Rain must stay out of the battery bay of an outdoor mower, rated IP64. The bay's opening in the plastic shell is 276 × 398 mm with 40 mm corner radii, and a flat rim surrounds it. The hatch above is held by six screws, and a moulded rib under it stops 7.3 mm over that rim, all the way round.

Design the seal between rib and rim. Screw nuts begin 11 mm outside the opening's edge, and the battery passes through the opening, so nothing may reach inward. The hatch is opened often to change the battery, in sun and frost, and the seal has to stay on the shell when it is. One for each mower, 800 a year.

A moulded plastic hatch and a thermoformed rim won't lie perfectly parallel, so the seal needs a long, soft stroke. Foam 10 mm thick, pressed to 7.3 mm, gives way by 27% and still fills places where the gap is a millimetre wider. Closed cells keep it from soaking up water.

It is cut as one ring from sheet with a steel-rule die. Tape laid round the corners would cost less, but leaves a joint and tends to kink at the bends; a ring has neither.

Its inner edge follows the opening exactly, so the battery doesn't catch on it. It is 7.4 mm wide, which stays 3.6 mm short of the screw nuts. An adhesive back holds it to the shell when the hatch comes off.

The part in build123d (millimetres):

```python
"""Hatch seal."""

import math
from build123d import *

HATCH_L = 340
HATCH_W = 462
HATCH_R = 72
OPENING_IN = 32
HATCH_SEAL_T = 10


def outline(corners, inset=0.0):
    """A face from corners (u, v) or (u, v, radius), shrunk all round by inset."""
    points = [Vector(c[0], c[1]) for c in corners]
    hand = math.copysign(1, sum(a.cross(b).Z for a, b in zip(points, points[1:] + points[:1])))
    runs = []
    for k, corner in enumerate(corners):
        come, go = (points[k] - points[k - 1]).normalized(), (points[(k + 1) % len(points)] - points[k]).normalized()
        turn = math.atan2(come.cross(go).Z, come.dot(go))
        at = points[k] + Vector(0, 0, hand).cross(come + go) * (inset / (1 + come.dot(go)))
        radius = corner[2] - inset * math.copysign(1, turn * hand) if len(corner) > 2 and corner[2] else 0
        reach = max(radius, 0) * math.tan(abs(turn) / 2)
        runs.append((at - come * reach, come, at + go * reach))
    edges = []
    for (start, way, end), following in zip(runs, runs[1:] + runs[:1]):
        if (end - start).length > 1e-6:
            edges.append(Edge.make_tangent_arc(start, way, end))
        if (following[0] - end).length > 1e-6:
            edges.append(Edge.make_line(end, following[0]))
    face = Face(Wire(edges))
    return face if face.normal_at().Z > 0 else -face


def oblong(length, width, radius=0, x=0, y=0):
    return [(x + a * length / 2, y + b * width / 2, radius) for a, b in ((-1, -1), (1, -1), (1, 1), (-1, 1))]


OPENING = oblong(HATCH_L - 2 * OPENING_IN, HATCH_W - 2 * OPENING_IN, HATCH_R - OPENING_IN)

with BuildPart() as seal:
    extrude(outline(OPENING, -7.4) - outline(OPENING), HATCH_SEAL_T)

result = seal.part
```
